This block clamps a switch holder to a 6 mm steel rail beside an air cylinder. Looking along the rail, with its centre as datum, the cylinder's 55 mm tube has its axis 25.3 mm to the right and 25.3 mm below. The holder's flange is 1.5 mm thick and 18 mm long, and rests on the block 13 mm above the datum; an M4 screw passes through it 1 mm right of the datum, at mid-length. The holder's wall runs down from a point 6.75 mm right on that same level, leaning 17 degrees outward to the right. The block must go on with the rail already fixed at both ends, slide, and then hold against knocks and a pull on the lead. Each cylinder has two, one turned end for end, which makes 8,000 a year.

All the shaping is in the cross-section, so I extrude it in 6063, saw it to 18 mm to match the flange, and drill and tap it in a jig. Anodising follows.

The rail enters from below through a 6.5 mm mouth. The block is then shifted sideways, and a small lip comes under the rail. Two M4 set screws from the left, 9.5 mm apart, press the rail against the far wall above that lip. Two screws also stop the block rocking. They have about 7 mm of thread in the back wall.

The right side leans 17 degrees and lies 0.1 mm from the holder's wall, so the holder can't turn about its single screw. The lower right corner is cut away to clear the tube by about 1 mm. The holes are symmetrical about mid-length. The same piece works when turned round, because its holder turns with it.

The part in CadQuery (millimetres):

```python
"""Bracket base."""

import math
import cadquery as cq

TUBE_D = 55
FLAT_R = 30  # from the cylinder's axis to the flats that carry the rail's spacers
RAIL_OFFSET = 10.5
M4 = 4
RAIL_D = 6
SPACER_L = 3
RAIL_FLAT_T = 0.4 * RAIL_D
SWITCH_AZIMUTH, BASE_TILT = -45, 17
BASE_L, BASE_TOP, BASE_BACK, BASE_SHOULDER, BASE_HEEL, BASE_PEAK = 18, 13, -12, 9, -4.5, -4.5
HOOK_BACK, HOOK_TIP = -4.5, 2  # the mouth passes the rail with 0.5 to spare
SET_SCREW_Y = 1
SET_SCREW_PITCH = 9.5
HOLDER_SCREW_X = 1
HOLDER_HALF_W = 6.5
RAIL_X = -(FLAT_R + SPACER_L + RAIL_FLAT_T / 2)
RAIL_AZIMUTH = math.degrees(math.atan2(RAIL_X, RAIL_OFFSET))


def sin(degrees):
    return math.sin(math.radians(degrees))


def cos(degrees):
    return math.cos(math.radians(degrees))


def outline(points):
    """A closed sketch through (x, y) or (x, y, corner radius)."""
    corners = [p[:2] for p in points]
    sketch = cq.Sketch().polygon([*corners, corners[0]])
    for x, y, radius in (p for p in points if len(p) > 2):
        sketch = sketch.reset().vertices(cq.selectors.NearestToPointSelector((x, y, 0))).fillet(radius)
    return sketch.reset()


RAIL_R = math.hypot(RAIL_X, RAIL_OFFSET)
BASE_IN_HOLDER = cq.Location(
    (RAIL_R * sin(RAIL_AZIMUTH - SWITCH_AZIMUTH), RAIL_R * cos(RAIL_AZIMUTH - SWITCH_AZIMUTH) - TUBE_D / 2, 0),
    (0, 0, 1), -BASE_TILT)


def on_base(x, y):
    """A point of the base's section, in the holder's."""
    return (BASE_IN_HOLDER * cq.Location((x, y, 0))).toTuple()[0][:2]


def meets_wall(x, y):
    """Where the base's level y meets the holder's upright line x, in the base's section."""
    return (x - on_base(0, y)[0]) / cos(BASE_TILT), y


BASE_SECTION = [(BASE_BACK, BASE_HEEL, 1.5), (HOOK_BACK, BASE_HEEL, 0.5), (HOOK_BACK, RAIL_D / 2 + 0.1, 2), (RAIL_D / 2, RAIL_D / 2 + 0.1, 2.8), (RAIL_D / 2, -1.3),
                (HOOK_TIP, -2.7), (HOOK_TIP, BASE_HEEL, 0.5), (5.5, BASE_HEEL, 1), (*meets_wall(-HOLDER_HALF_W - 0.1, 0.5), 1),
                (*meets_wall(-HOLDER_HALF_W - 0.1, BASE_TOP), 0.6), (BASE_PEAK, BASE_TOP, 0.5), (BASE_BACK, BASE_SHOULDER, 0.5)]

set_screws = (
    cq.Workplane("YZ", origin=(BASE_BACK, SET_SCREW_Y, BASE_L / 2))
    .rarray(1, SET_SCREW_PITCH, 1, 2)
    .circle(M4 / 2)
    .extrude(-BASE_BACK - 1)
)
holder_screw = (
    cq.Workplane("XZ", origin=(HOLDER_SCREW_X, BASE_TOP, BASE_L / 2))
    .circle(M4 / 2)
    .extrude(BASE_TOP)
)

base = (
    cq.Workplane("XY")
    .placeSketch(outline(BASE_SECTION))
    .extrude(BASE_L)
    .cut(set_screws)
    .faces("<X").edges("%CIRCLE").chamfer(0.5)
    .cut(holder_screw)
)

result = base
```
